- Job: carry a robot pet's head on its nodding neck.
- Datum: x left, y rearward, z up, origin on the table; nod axis at y −30, z 38.
- Below: four shell bosses, 4.5 across, tops at z 18, at (±26.5, −34) and (±19.5, −51), for screws 8 long, 5 of it in the boss.
- Left: a servo horn, outer face x 18.5, 1.5 thick, pointing down 14, 5.3 to 3.2 wide, hub 7.2. An M2 screw enters from outside.
- Right: a flanged bush, 4.5 × 5, flange 7.5 × 0.75, for a 3 mm pin; the neck's boss ends at x −18.2.
- The neck, radius 15.5 about the axis, is lowered in from above with horn fitted.
- The head's back wall leans forward 25° below y −18, z 38; it is 1.6 thick.
- Four screw wells of the head, 8.9 across at z 18, rise past the frame at (±28, −46) and (±11, −61).
- Loads: 70 N lengthwise at the axis; 57 N lengthwise on each pivot from side pushes.
- Quantity: 20,000 a year.

Two upright cheeks on a 3 mm floor put both pivots on one piece, so their alignment comes from the mould and not from the shells. It is injection moulded in ABS.

The 70 N acts 20 above the bosses. With screw rows 17 apart, that is 70 × 20 / 17 = 82 N a row, or 41 N a screw. Side pushes pull harder: they drive one cheek forward and the other rearward, and the floor between is too soft in twist to share the load. The pulled screw on each side then bears 57 × 20 / 17 = 67 N. Round 5 of its 2 mm thread that is 67 / (π × 2 × 5) = 2 MPa of shear, which an ABS boss bears easily. The cheeks therefore spread forward toward the front row, and collars round the bosses take the shear.

The left cheek has a pocket in the horn's shape, with 0.1 a side, open at the top so that the horn drops in with the neck. The pocket's flanks carry the torque and the screw only holds the horn in place.

On the right, a 9 mm boss takes the bush from outside. Four thin ribs in its hole are crushed by the press fit, so the hole needs no close tolerance. The cheek stands 0.6 off the neck's boss.

The rear edge is cut parallel to the leaning back wall, 0.6 clear of it. Each cheek's hole needs a slide.

The model, in CadQuery:

```python
"""Head frame."""

import math
import cadquery as cq

AXIS_Z, NOD_Y = 38, -30
NOD_RANGE = [-20, 25]
WALL = 1.6
PLAY = 0.2
RUNNING, FLOAT = 0.3, 0.6  # between two mouldings that run, and where several sizes add up
CRUSH, CRUSH_RIB_D = 0.2, 0.8  # the ribs in a press fit's hole are so much too tight
INNER_DRAFT = 1
RIB_DRAFT = 0.7
HEAD_W = 84
HEAD_BACK = -18
HEAD_LEAN = NOD_RANGE[1]
CLEAR_D = 2.2
BOSS_D = 4.5
SERVO_UP = 6.8
COLLAR_H = 4
SPLINE_H = 3
HORN_REACH, HORN_T, HORN_HUB_D, HORN_ROOT, HORN_TIP, HORN_WEB = 14, 1.5, 7.2, 5.3, 3.2, 1.2
SPLINE_TOP = SERVO_UP + COLLAR_H + SPLINE_H
HORN_TOP = SPLINE_TOP + HORN_WEB
NOD_EARS_X = 3.5
PIN_BOSS_X = -18.2
NOD_BUSH_D = 4.5
NOD_BUSH_L = 5
NOD_BUSH_FLANGE_T = 0.75
FRAME_Z = 18
FRAME_T = 3
FRAME_STEPS = [(30.5, -25), (30.5, -40), (23, -40), (23, -55), (14, -55), (14, -40)]
CHEEK_T, CHEEK_R, CHEEK_FOOT_Y = 2, 4.8, -48
HORN_CHEEK_X, BUSH_CHEEK_X = NOD_EARS_X + HORN_TOP, PIN_BOSS_X - FLOAT
NOD_BUSH_AT = cq.Plane(
    origin=(BUSH_CHEEK_X - NOD_BUSH_L + NOD_BUSH_FLANGE_T, NOD_Y, AXIS_Z), xDir=(0, 1, 0), normal=(-1, 0, 0)
)
FRAME_SCREWS = [(s * x, y) for x, y in ((26.5, -34), (19.5, -51)) for s in (1, -1)]
DECK_R = 2


def tan(degrees):
    return math.tan(math.radians(degrees))


def peg(x, y, tip, root, d):
    """A drafted boss or core, d across at its tip."""
    high = abs(root - tip)
    return cq.Solid.makeCone(
        d / 2, d / 2 + high * tan(RIB_DRAFT), high, cq.Vector(x, y, tip), cq.Vector(0, 0, root - tip)
    )


def rib(x0, x1, y0, y1, tip, root):
    """A drafted block with these sizes at its tip."""
    grown = 2 * abs(root - tip) * tan(RIB_DRAFT)
    return (
        cq.Workplane("XY", origin=((x0 + x1) / 2, (y0 + y1) / 2, root))
        .rect(abs(x1 - x0) + grown, abs(y1 - y0) + grown)
        .extrude(tip - root, taper=RIB_DRAFT)
    )


def ribbed_hole(d, deep, at):
    """A press fit's hole, with a lead-in: it clears d, and four thin ribs are crushed."""
    ribs = (
        cq.Workplane(at)
        .polarArray((d - CRUSH + CRUSH_RIB_D) / 2, 0, 360, 4)
        .circle(CRUSH_RIB_D / 2)
        .extrude(-deep)
    )
    lead_in = cq.Solid.makeCone(d / 2 + RUNNING, d / 2 - CRUSH, CRUSH + RUNNING, at.origin, at.zDir * -1)
    return cq.Workplane(at).circle((d + PLAY / 2) / 2).extrude(-deep).cut(ribs).union(lead_in)


def beside(x):
    """The plane across the nod axis at x; its own x points rearward."""
    return cq.Workplane("YZ", origin=(x, NOD_Y, AXIS_Z))


FRAME_BACK = cq.Plane(origin=(0, HEAD_BACK, AXIS_Z), xDir=(1, 0, 0), normal=(0, -1, tan(HEAD_LEAN)))

deck, over = FRAME_Z + FRAME_T, AXIS_Z + CHEEK_R

frame = (
    rib(HORN_CHEEK_X, HORN_CHEEK_X + CHEEK_T, CHEEK_FOOT_Y, NOD_Y + CHEEK_R, over, deck)
    .union(rib(BUSH_CHEEK_X, BUSH_CHEEK_X - CHEEK_T, CHEEK_FOOT_Y, NOD_Y + CHEEK_R, over, deck))
    .union(
        rib(
            HORN_CHEEK_X - HORN_T,
            HORN_CHEEK_X + 1,
            NOD_Y - CHEEK_R + PLAY,
            NOD_Y + CHEEK_R - PLAY,
            AXIS_Z - HORN_HUB_D / 2 - 1,
            deck,
        )
    )
)

# the cheeks spread forward to the front screws
cheek_outline = (
    beside(0)
    .moveTo(-CHEEK_R, 0)
    .lineTo(CHEEK_FOOT_Y - NOD_Y, deck - AXIS_Z)
    .lineTo(CHEEK_R + PLAY, deck - AXIS_Z)
    .lineTo(CHEEK_R, 0)
    .threePointArc((0, CHEEK_R), (-CHEEK_R, 0))
    .close()
    .extrude(HEAD_W, both=True)
)
frame = frame.intersect(cheek_outline)

floor_points = FRAME_STEPS[::-1] + [(-x, y) for x, y in FRAME_STEPS]
floor = cq.Sketch().polygon(floor_points + floor_points[:1]).vertices().fillet(DECK_R)
frame = frame.union(
    cq.Workplane("XY", origin=(0, 0, deck)).placeSketch(floor).extrude(-FRAME_T, taper=INNER_DRAFT)
)

# it clears the back of the head
frame = frame.intersect(
    cq.Workplane(FRAME_BACK).workplane(offset=WALL + FLOAT).rect(2 * HEAD_W, 2 * HEAD_W).extrude(HEAD_W)
)

# the nod servo's horn drops into this pocket
tip = HORN_REACH - HORN_TIP / 2
root_x, tip_x = HORN_ROOT / 2 + PLAY / 2, HORN_TIP / 2 + PLAY / 2
horn_outline = (
    cq.Sketch()
    .polygon([(-root_x, 0), (-tip_x, -tip), (tip_x, -tip), (root_x, 0), (-root_x, 0)])
    .push([(0, -tip)])
    .circle(tip_x)
    .reset()
    .push([(0, CHEEK_R / 2)])
    .slot(CHEEK_R, HORN_HUB_D + PLAY, angle=90)
    .reset()
    .clean()
)
frame = frame.cut(beside(HORN_CHEEK_X).placeSketch(horn_outline).extrude(-HORN_T - 1))

# the bush goes in from outside
frame = frame.union(
    cq.Workplane(NOD_BUSH_AT).circle(NOD_BUSH_D).extrude(-(NOD_BUSH_L - NOD_BUSH_FLANGE_T))
).cut(ribbed_hole(NOD_BUSH_D, NOD_BUSH_L, NOD_BUSH_AT))

# a flat seat for the horn screw's head
frame = frame.cut(beside(HORN_CHEEK_X + CHEEK_T).circle(BOSS_D / 2).extrude(CHEEK_T)).cut(
    beside(HORN_CHEEK_X + CHEEK_T).circle(CLEAR_D / 2).extrude(-CHEEK_T)
)

# collars centre the plate on its bosses
for x, y in FRAME_SCREWS:
    collar = (
        cq.Workplane("XY", origin=(x, y, FRAME_Z - 1))
        .circle((BOSS_D + PLAY + 2) / 2)
        .circle((BOSS_D + PLAY) / 2)
        .extrude(1)
    )
    frame = frame.union(collar).cut(peg(x, y, deck, FRAME_Z, CLEAR_D))

result = frame
```
